The on-off button of a drone's battery sits in the curved end of a plastic cap, over a circuit board with a small push switch.

- All heights are from the board's face, on the button's axis.
- The cap's opening is 17.2 mm across. Its inner surface lies at 5.7 mm and its outer one at 7.2, sunk to 6.3 round the opening. The end is curved one way only, to a radius of 75 mm outside and 73.5 mm inside.
- The switch needs the lowest 2.4 mm on the axis.
- Screw posts leave a free round of 21 mm between cap and board.
- It is pressed with a finger, with gloves too, and must come back by itself.
- It must stay put when the battery is dropped or the cap turned over, and keep dust out of the opening.
- Outdoors, up to 40 °C; 20,000 a year.

A rigid button would need a spring, a guide and a gap for dust. An elastomer one is its own spring, so I mould the whole of it in TPE.

It is a cup standing on the board. The ring wall is about 1.2 mm thick and the face 1.5 mm, so the face gives under a finger while the ring stays still. A stem in the middle, 2.6 mm at its tip, reaches down to 2.4 mm above the board and works the switch.

A flange 19 mm across lies behind the cap's wall. The board shuts the button in against it, which holds it without glue and covers the 0.1 mm gap round the 17 mm face. The room from the board to the cap's wall is 5.7 mm. A button of just that height would not be squeezed, and a moulding 0.1 mm short would lie loose and let dust past. So the ring is 0.2 mm longer at its foot, which makes 5.9 mm from there to the top of the flange, and the board squeezes it as it is screwed down; a moulding 0.1 mm short is still squeezed by 0.1 mm. The flange bears on the cap, so the stem keeps its height over the switch.

The face follows the cap's curve and rises to 7.1 mm, so it stands about 0.8 mm over the sunk rim where the curve is highest, and 0.3 mm at the two sides, and is easy to feel through a glove. The mould parts at the flange.

CAD program (CadQuery, mm):

```python
"""Power button. An elastomer key, shut in between cap and board; its face gives under the finger, and its stem reaches the switch.
It is drawn where it sits in the drone: its axis runs along y at x = 0, z = 63.1, the board's face lies at y = 80.8, and heights from the board count toward +y."""

import math
import cadquery as cq

WALL = 1.5
DRAFT = 1.0
THIN_BOARD_T = 0.8
PACK_Z = 63.1
CAP_END, CAP_ARC = 88, 75
BUTTON_D = 17
BUTTON_Z = PACK_Z
BUTTON_BOARD_Y = 80
BUTTON_SQUEEZE = 0.2  # the board shortens the ring by this; it is drawn free, so its foot lies below the board's face


def slope(degrees):
    return math.tan(math.radians(degrees))


def cap_room_of(inset):
    """All that lies so far inside the cap's arched surface."""
    return cq.Workplane("XY", origin=(0, CAP_END - CAP_ARC, 0)).circle(CAP_ARC - inset).extrude(120)


def button_peg(d, y0, y1, draft=0.0):
    """A pin on the button's axis, d across at y0, that narrows toward y1 by its draft."""
    r0, r1 = d / 2, d / 2 - abs(y1 - y0) * slope(draft)
    return (
        cq.Workplane("XY", origin=(0, 0, BUTTON_Z))
        .polyline([(0, y0), (r0, y0), (r1, y1), (0, y1)])
        .close()
        .revolve(360, (0, 0), (0, 1))
    )


BUTTON_FLANGE_Y = CAP_END - 3.1

board_face = BUTTON_BOARD_Y + THIN_BOARD_T
foot = board_face - BUTTON_SQUEEZE

key = button_peg(BUTTON_D, BUTTON_FLANGE_Y, CAP_END + 1).intersect(cap_room_of(0.1))
flange = button_peg(BUTTON_D + 2, BUTTON_FLANGE_Y, CAP_END).intersect(cap_room_of(WALL))

result = (
    key.union(flange)
    .union(button_peg(BUTTON_D, BUTTON_FLANGE_Y, foot, DRAFT))
    .cut(button_peg(BUTTON_D - 2.4, foot, CAP_END - 1.6, DRAFT))
    .union(button_peg(2.6, board_face + 2.4, CAP_END - 1.2, -2))
)
```
